- Plain bearing for the thin end of a joint shaft in a robot finger, and the face that the joint's side play runs against.
- Seat: 4 mm H7 hole through a 2 mm aluminium wall.
- Shaft: 2.47 mm stainless journal, put in from the joint's side, turning up to 110° back and forth at 450° a second.
- Thrust face: a steel shim, 5 mm outside, whose face stands 0.4 mm from the wall. Play there should be 0.03 mm.
- Load: up to 40 N across the shaft. Greased at assembly, dry surroundings.
- 50 a year.

With only 0.4 mm between wall and shim, a rolling bearing has no room for a flange, and the slow back-and-forth motion doesn't need one. A flanged phosphor bronze bush does both jobs. It is turned from bar, and the bore is reamed in the same chucking as the outside so that the two are concentric.

The flange is 0.37 mm thick, which leaves the 0.03 mm of play, and 6 mm across, so it backs the shim right out to its rim. The body is 2 mm long, flush with the wall, and 0.02 mm over the seat size for a press fit. A short taper at its nose starts it straight.

The bore is 2.5 mm, chamfered 0.3 mm at the flange only, because the shaft comes in from that side. That leaves 2.07 mm of plain bore. Even if the shaft's own end chamfer cuts the contact to 1.8 mm, the pressure is 40 / (2.5 x 1.8) = 9 MPa, which is light for greased bronze.

The part in CadQuery (millimetres):

```python
"""End bush."""

import cadquery as cq

ARM_OUT = 8.4
CHEEK_L = 9
CHEEK_T = 2
SHAFT_HEAD_D, SHAFT_END_D = 4, 2.5      # the shaft's journals at its thick end and at its thin end, which runs in this bush
END_BUSH_SEAT = 4
BUSH_PRESS = 0.02
BUSH_NOSE = (0.15, 0.5)                 # taper that leads a bush into its seat: across, along
END_PLAY = 0.03                         # on each side of a joint
GEAR_SHIM = (SHAFT_HEAD_D, 8, 0.2)      # shim at the shaft's thick end: bore, outside, thickness
END_FLANGE_D = 6
FLANGE_T = CHEEK_L - ARM_OUT - GEAR_SHIM[2] - END_PLAY   # from the sizes at the thick end; both ends have the same 0.4 between wall and shim
LEAD_IN = 0.3

bore = SHAFT_END_D
seat = END_BUSH_SEAT
flange = END_FLANGE_D

r, mouth = (seat + BUSH_PRESS) / 2, bore / 2 + LEAD_IN

result = (
    cq.Workplane("XZ")
    .polyline([
        (bore / 2, -CHEEK_T),
        (r - BUSH_NOSE[0], -CHEEK_T),
        (r, BUSH_NOSE[1] - CHEEK_T),
        (r, 0),
        (flange / 2, 0),
        (flange / 2, FLANGE_T),
        (mouth, FLANGE_T),
        (bore / 2, FLANGE_T - LEAD_IN),
    ])
    .close()
    .revolve(360, (0, 0, 0), (0, 1, 0))
)
```
